Please design the foot that joins a cart's push bar to its front panel. There is one at each end of the bar, so 40 a year.

The bar is polished stainless tube, Ø25 with a 2 mm wall, and meets the panel square. Its long grip runs 80 mm in front of the panel's outer face. An M8 screw comes from inside the cart on the tube's axis and stands 12 mm out of that face. The panel is painted steel with a stiff plate behind it.

The worst load is 500 N on the grip in any direction, all at one end. Hands and sleeves brush against the foot, and it is wiped with workshop cleaners. No fastener may show from outside.

500 N at 80 mm tilts the foot with 40 N m. A Ø50 disc pivots on its rim 25 mm from the screw, so the screw pulls with 1.6 kN, which an M8 takes easily. A foot no wider than the tube would double that.

The part is turned from 304 bar in one piece, so that it can be welded to the tube and polished with it. The disc is 6 mm thick, with a 2 mm chamfer on its front edge for hands and sleeves. Behind the tube's end a Ø20.6 spigot reaches 10 mm into its 21 mm bore and centres it for welding.

The M8 thread runs through disc and spigot, 16 mm in all, so the screw's 12 mm are fully used. The thread's far end is hidden inside the tube, and nothing shows outside.

CAD program (build123d, mm):

```python
"""Push bar rose."""

from math import hypot
from typing import NamedTuple
from build123d import *

BAR_D = 25
BAR_WALL = 2
ROSE_D, ROSE_T = 50, 6
PITCH = {2: 0.4, 3: 0.5, 4: 0.7, 5: 0.8, 6: 1, 8: 1.25, 10: 1.5, 12: 1.75, 20: 2.5}
FLIP = Rot(180, 0, 0)


def outline(*points, plane=Plane.XY):
    """A closed outline through the points; a third number rounds that corner."""
    with BuildSketch(plane) as sketch:
        with BuildLine():
            FilletPolyline(*[p[:2] for p in points], radius=[p[2] if len(p) > 2 else 0 for p in points], close=True)
        make_face()
    return sketch.sketch


def chamfered(profile):
    """A lathe profile of (diameter, z); a third number breaks that corner."""
    points = []
    for k, (d, z, *size) in enumerate(profile):
        for other in (profile[k - 1], profile[(k + 1) % len(profile)]) if size else ():
            share = size[0] / hypot((other[0] - d) / 2, other[1] - z)
            points.append((d + (other[0] - d) * share, z + (other[1] - z) * share))
        points += [] if size else [(d, z)]
    return points


def half_section(*profile):
    return outline(*[(d / 2, z) for d, z in chamfered(profile)], plane=Plane.XZ)


class Drilling(NamedTuple):
    """A hole that goes down the -z of its place. A blind one ends in the drill's point, `spare` deeper."""
    place: Location
    d: float
    depth: float
    kind: str = "plain"
    spare: float = 0
    sink: float = 0
    fine: float = 0  # the pitch of a fine thread

    @property
    def core(self):
        return round(self.d - (self.fine or PITCH[self.d]), 1) if self.kind == "tapped" else self.d - 0.2 * (self.kind == "reamed")


def tapped(places, thread, depth, blind=False, fine=0):
    return [Drilling(place, thread, depth, "tapped", 3 * PITCH[thread] * blind, fine=fine) for place in places]


def drill(holes):
    """Cuts the holes from the piece being built."""
    cutters = []
    for h in holes:
        mouth = [(h.sink + 0.4, 0.2), (h.d, (h.d - h.sink) / 2)] if h.sink else [(h.d, 0.2)]
        floor = h.depth + h.spare
        point = [(h.core, -h.depth), (h.core, -floor), (0, -floor - 0.3 * h.core)] if h.spare else [(0, -h.depth)]
        wire = Wire.make_polygon([(d / 2, 0, z) for d, z in [(0, 0.2), *mouth, (h.d, -h.depth), *point]])
        cutters.append(h.place * Solid.revolve(Face(wire), 360, Axis.Z))
    add(cutters, mode=Mode.SUBTRACT)


ROSE_PROFILE = [(0, 0), (ROSE_D, 0), (ROSE_D, ROSE_T, 2), (BAR_D - 2 * BAR_WALL - 0.4, ROSE_T), (BAR_D - 2 * BAR_WALL - 0.4, 16, 1), (0, 16)]
ROSE_HOLES = tapped([FLIP], 8, 16)
profile = ROSE_PROFILE
holes = ROSE_HOLES

with BuildPart() as part:
    revolve(half_section(*profile), Axis.Z)
    if holes:
        drill(holes)

result = part.part
```
